This is the pressure tube of an air cylinder: a piston with lip seals, 63.6 mm across when free, slides in its 63 H9 bore, and it spans the 191 mm between two end caps. Measured from each end face, a 62.9 mm cap spigot enters by 6.5 mm, with an O-ring that stands 64 mm across before entry and seals from 1.5 mm in; four M8 screws on a 56.5 mm square enter by 18 mm and together hold 3.74 kN at 12 bar. Two position switches for size 8 T-slots (5.2 mm mouth) must drop in from one side and sense a magnet in the piston, all within a 75 mm square, and 20,000 are needed a year.

The section has to hold pressure, screws and switches, and it is the same along its whole length. That suits an extrusion in 6063-T6, sawn, fine-bored and anodised. Aluminium also lets the magnet's field through.

The tube is 68 mm outside, a 2.5 mm wall: 1.2 MPa × 31.5 / 2.5 gives 15 MPa. Four lobes of 8.5 mm radius carry the screw channels, extruded hollow and tapped M8 for 22 mm at each end, which leaves 4 mm beyond the screw tips.

The switches go in a flat deck at 37 mm from the axis. Their slots sit 31.8 mm apart, where the bore curves away, so 2.9 mm of wall remains beneath them. Under its 5.2 mm mouth each slot widens to 6.5 mm.

Each bore mouth opens to 64.2 mm over 1.2 mm of length. O-ring and piston lips enter without being cut, and the lead-in ends before the O-ring's seat.

CAD program (build123d, mm):

```python
"""Barrel."""

import math
from build123d import *

BORE = 63
STROKE = 150
BODY_L = 121 + STROKE  # over the cap faces
WIDTH = 75
SCREW_SQUARE = 56.5
SCREW_R = SCREW_SQUARE / math.sqrt(2)
LEAD = 0.5  # lead-in chamfers
CAP_L = 40
BARREL_L = BODY_L - 2 * CAP_L
TUBE_D = 68
BARREL_LOBE_R, BARREL_NECK = 8.5, 14.5
FLUTE = [(1.7, BARREL_NECK / 2), (3.3, 5.8), (6.6, 6.8)]  # beside each flank: along and across the lobe, from its screw
DECK_W, DECK_Y = 43, 37
SLOT_PITCH, SLOT_MOUTH = 31.8, 5.2  # size 8 T-slots for proximity switches
SLOT_W, SLOT_LIP, SLOT_DEPTH = 6.5, 1.2, 5.2
PROFILE_R = 0.5
CHANNEL_THREAD_L = 22
BORE_LEAD_L, BORE_LEAD = 1.2, 0.6  # the mouth is wider than the O-rings and the piston's lips
SCREW_D = 8
SCREW_CORE_D = 6.8


def half_section(outline):
    """The face to revolve about z."""
    with BuildSketch(Plane.XZ) as section:
        with BuildLine():
            Polyline(*outline, close=True)
        make_face()
    return section.sketch


def lobe(radius, neck):
    """One corner lobe along +x: round about its screw, between two straight flanks."""
    crease = SCREW_R + math.sqrt(radius ** 2 - (neck / 2) ** 2)
    with BuildSketch() as outline:
        with BuildLine():
            Polyline((crease, neck / 2), (0, neck / 2), (0, -neck / 2), (crease, -neck / 2))
            ThreePointArc((crease, -neck / 2), (SCREW_R + radius, 0), (crease, neck / 2))
        make_face()
    return outline.sketch


def to_axis(outline):
    """Closes an outline along the z axis."""
    return half_section([(0, outline[0][1]), *outline, (0, outline[-1][1])])


def barrel_outline():
    """The extruded section's outside: tube, four fluted lobes and the deck with two sensor slots."""
    with BuildSketch() as corner:
        add(lobe(BARREL_LOBE_R, BARREL_NECK))
        for side in (1, -1):
            flute = [(SCREW_R + along, side * across) for along, across in [*FLUTE, (FLUTE[0][0], BARREL_LOBE_R)]]
            Polygon(*flute[::side], align=None, mode=Mode.SUBTRACT)
    with BuildSketch() as shoulder:  # toward the deck an upper lobe is fully round
        with Locations((SCREW_SQUARE / 2, SCREW_SQUARE / 2)):
            Circle(BARREL_LOBE_R)
        Polygon((0, 0), (WIDTH, WIDTH), (0, WIDTH), align=None, mode=Mode.INTERSECT)
        mirror(about=Plane.YZ)
    with BuildSketch() as outline:
        Circle(TUBE_D / 2)
        with PolarLocations(0, 4, 45):
            add(corner.sketch)
        add(shoulder.sketch)
        Rectangle(DECK_W, DECK_Y, align=(Align.CENTER, Align.MIN))
        with Locations((0, DECK_Y)), GridLocations(SLOT_PITCH, 0, 2, 1):
            Rectangle(SLOT_MOUTH, SLOT_DEPTH, align=(Align.CENTER, Align.MAX), mode=Mode.SUBTRACT)
            with Locations((0, -SLOT_LIP)):
                Rectangle(SLOT_W, SLOT_DEPTH - SLOT_LIP, align=(Align.CENTER, Align.MAX), mode=Mode.SUBTRACT)
        fillet([v for v in outline.vertices() if abs(v.X) < DECK_W / 2 + 0.1 and abs(v.Y - DECK_Y + SLOT_LIP) > 0.1 or abs(v.Y) < SCREW_SQUARE / 2 - BARREL_LOBE_R], PROFILE_R)
    return outline.sketch


with BuildPart() as barrel:
    extrude(barrel_outline(), BARREL_L)
    revolve(to_axis([(BORE / 2 + BORE_LEAD, 0), (BORE / 2, BORE_LEAD_L), (BORE / 2, BARREL_L - BORE_LEAD_L), (BORE / 2 + BORE_LEAD, BARREL_L)]), Axis.Z, mode=Mode.SUBTRACT)
    with Locations(Plane.YX, Plane.XY.offset(BARREL_L)), GridLocations(SCREW_SQUARE, SCREW_SQUARE, 2, 2):
        Hole(SCREW_CORE_D / 2, BARREL_L)
        CounterSinkHole(SCREW_D / 2, SCREW_D / 2 + LEAD, CHANNEL_THREAD_L, 90)

result = barrel.part
```
